This is the pivot of a pair of hand pliers. It joins two steel bosses, each 6 mm thick, whose flat faces touch at z = 0.

1. Upper boss, z 0 to 6: bore 7.00 mm, with a 90° countersink 9.52 mm across at z = 6. This boss must turn freely through 40°.
2. Lower boss, z −6 to 0: bore 6.90 mm, with a 90° countersink 9.50 mm across at z = −6. The pivot must not turn or shift in it.
3. Both bores have a 0.3 mm chamfer at z = 0.
4. Shear at z = 0 is up to 3,830 N. The tool is also twisted, so the faces must be kept together.
5. Both ends finish flush, and the joint must never work loose or need adjusting.
6. It works in grinding dust with a film of oil.
7. Quantity: 100,000 a year.

A permanent joint, flush on both sides, points to a solid countersunk rivet. It is cold headed from 23MnB4 wire and its running faces are ground. It is left unhardened, because the tail has to be spun cold into the lower countersink.

One shank does two jobs by its fits. At 6.97 mm it has 0.03 mm of play in the upper bore. At 6.93 mm it is 0.03 mm tight in the lower one.

The change between the two diameters is a shallow cone, 0.6 mm long, across z = 0. A square shoulder there would put a notch in the shear plane. Shear is 3,830 N over 37.9 mm², or 101 MPa.

The 9.5 mm heads fill their countersinks. The upper one is 0.01 mm clear, so the boss turns while its face stays against the other.

CAD program (CadQuery, mm):

```python
"""Rivet. As set: it is pressed into the bottom lever until the lap faces touch, and the top lever turns on it."""

import cadquery as cq

THICK = 12
HALF = THICK / 2
HEAD_D = 9.5
PIVOT_D = 7
PIVOT_PLAY = 0.03
SEAT_D, SEAT_TIGHT, LEAD_IN = 6.9, 0.03, 0.3  # the rivet in the bottom lever

head, pivot, seat = HEAD_D / 2, (PIVOT_D - PIVOT_PLAY) / 2, (SEAT_D + SEAT_TIGHT) / 2
rivet = (
    cq.Workplane("XZ")
    .polyline([
        (0, -HALF), (head, -HALF), (seat, head - seat - HALF), (seat, -LEAD_IN),
        (pivot, LEAD_IN), (pivot, HALF - head + pivot), (head, HALF), (0, HALF),
    ])
    .close()
    .revolve(360, (0, 0, 0), (0, 1, 0))
)

result = rivet
```
